A controller chip on a server card gives off 9 W in air of 55 °C at 2 m/s, which blows along the card in most servers and across it in some. Measured from the chip's centre at board level (x across the card, y to its rear), the lid is 22 square; with a soft pad on it, the sink's underside lies at z = 3.3. Parts may rise to z = 14.47. The board runs from x = -51 to +47; a port cage ends at y = -47, and taller parts need the space behind y = +56. Board holes of 4.5 at x = ±15.25, y = ±24.5 are for the hold-down: M3 screws with springs under the board, 28 N in all. The whole card must stay under 200 g, and about 105 g of that goes to its other parts. We build 30,000 cards a year.

Air from two directions rules out plain fins, so the sink has square-cut pins with gaps of 3.0 one way and 3.3 the other. A 6063 aluminium extrusion gives the fins, and a cross-cut with saws makes the pins. It weighs about 54 g; copper would weigh 177 g and break the limit.

The base is 83.5 x 94 and 1.8 thick. Pins stand 8.7 high, and their tips reach z = 13.8. With 375 pins the surface is about three times that of the bare plate. The gaps are 2.6 times as deep as wide, which extrudes well.

Four M3 standoffs are clinched into 4.2 holes, their hexagons flush with the base. Whole pins are milled away round each, so that the punch can reach. The outer corners are rounded to 1 mm.

The part in FreeCAD (millimetres):

```python
"""Heat sink. The origin is the middle of its underside, at x = -1.4, y = +7.6, z = 3.3 from the chip's centre at board level.

SINK_X, SINK_Y, CHIP_X, CHIP_Y and STANDOFFS are measured from a corner of the board, along the same axes.
"""

import math

import FreeCAD as App
import Part
from FreeCAD import Vector

SINK_X, SINK_Y, SINK_W, SINK_L, SINK_H, SINK_BASE, SINK_R = 49.9, 99, 83.5, 94, 10.5, 1.8, 1
PINS, FIN_T, CROSS_CUT, FIN_STUB, CLEARING, CLEARING_R = 20, 1.4, 3, 0.2, 5.5, 3.5
PIN_PITCH, FIN_PITCH = SINK_W / PINS, SINK_L / PINS
CHIP_X, CHIP_Y, STANDOFF_SPAN = 51.3, 91.4, (30.5, 49)
STANDOFFS = [(CHIP_X + i * STANDOFF_SPAN[0] / 2, CHIP_Y + j * STANDOFF_SPAN[1] / 2) for i in (-1, 1) for j in (-1, 1)]
STANDOFF_D = 4.2
STANDOFF_AF = 4.8
STANDOFF_HEAD = 0.4
GROOVE_D = 3.7
GROOVE_L = 0.8


def clearings():
    """Round each standoff, the whole pins that give way to the clinching punch: x0, x1, y0, y1 on the sink."""
    def cells(at, pitch):
        pins = [p for i in range(PINS) if abs((p := (i - (PINS - 1) / 2) * pitch) - at) < CLEARING]
        return pins[0] - pitch / 2, pins[-1] + pitch / 2
    return [cells(x - SINK_X, PIN_PITCH) + cells(y - SINK_Y, FIN_PITCH) for x, y in STANDOFFS]


def rounded_block(x0, x1, y0, y1, z, height, radius):
    block = Part.makeBox(x1 - x0, y1 - y0, height, Vector(x0, y0, z))
    upright = [e for e in block.Edges if abs(e.tangentAt(e.FirstParameter).z) > 0.9]
    return block.makeFillet(radius, upright)


def standoff_heads(points):
    radius = STANDOFF_AF / 2 / math.cos(math.pi / 6)
    heads = []
    for x, y in points:
        corners = [
            Vector(x + radius * math.cos(i * math.pi / 3), y + radius * math.sin(i * math.pi / 3), SINK_BASE)
            for i in range(6)
        ]
        hexagon = Part.Face(Part.makePolygon(corners + corners[:1]))
        heads.append(hexagon.extrude(Vector(0, 0, -STANDOFF_HEAD)))
    return heads


def clinch_rings(points):
    rings = []
    for x, y in points:
        bottom = Vector(x, y, SINK_BASE - STANDOFF_HEAD - GROOVE_L)
        outer = Part.makeCylinder(STANDOFF_D / 2, GROOVE_L, bottom)
        rings.append(outer.cut(Part.makeCylinder(GROOVE_D / 2, GROOVE_L, bottom)))
    return rings


clinched = True

base = rounded_block(-SINK_W / 2, SINK_W / 2, -SINK_L / 2, SINK_L / 2, 0, SINK_BASE, SINK_R)
fins = [
    Part.makeBox(SINK_W, FIN_T, SINK_H, Vector(-SINK_W / 2, (i - (PINS - 1) / 2) * FIN_PITCH - FIN_T / 2, 0))
    for i in range(PINS)
]
cross_cuts = [
    Part.makeBox(
        CROSS_CUT, SINK_L, SINK_H,
        Vector((i - PINS / 2) * PIN_PITCH - CROSS_CUT / 2, -SINK_L / 2, SINK_BASE + FIN_STUB),
    )
    for i in range(PINS + 1)
]
sink = base.multiFuse(fins).removeSplitter().cut(cross_cuts)

for x0, x1, y0, y1 in clearings():
    sink = sink.cut(rounded_block(x0, x1, y0, y1, SINK_BASE, SINK_H, CLEARING_R))

points = [(x - SINK_X, y - SINK_Y) for x, y in STANDOFFS]
sink = sink.cut([Part.makeCylinder(STANDOFF_D / 2, SINK_H, Vector(x, y, 0)) for x, y in points])
if clinched:  # each standoff's hexagon sinks flush, and the metal under it fills the groove
    sink = sink.multiFuse(clinch_rings(points)).cut(standoff_heads(points))

result = sink.removeSplitter()
Part.show(result)
```
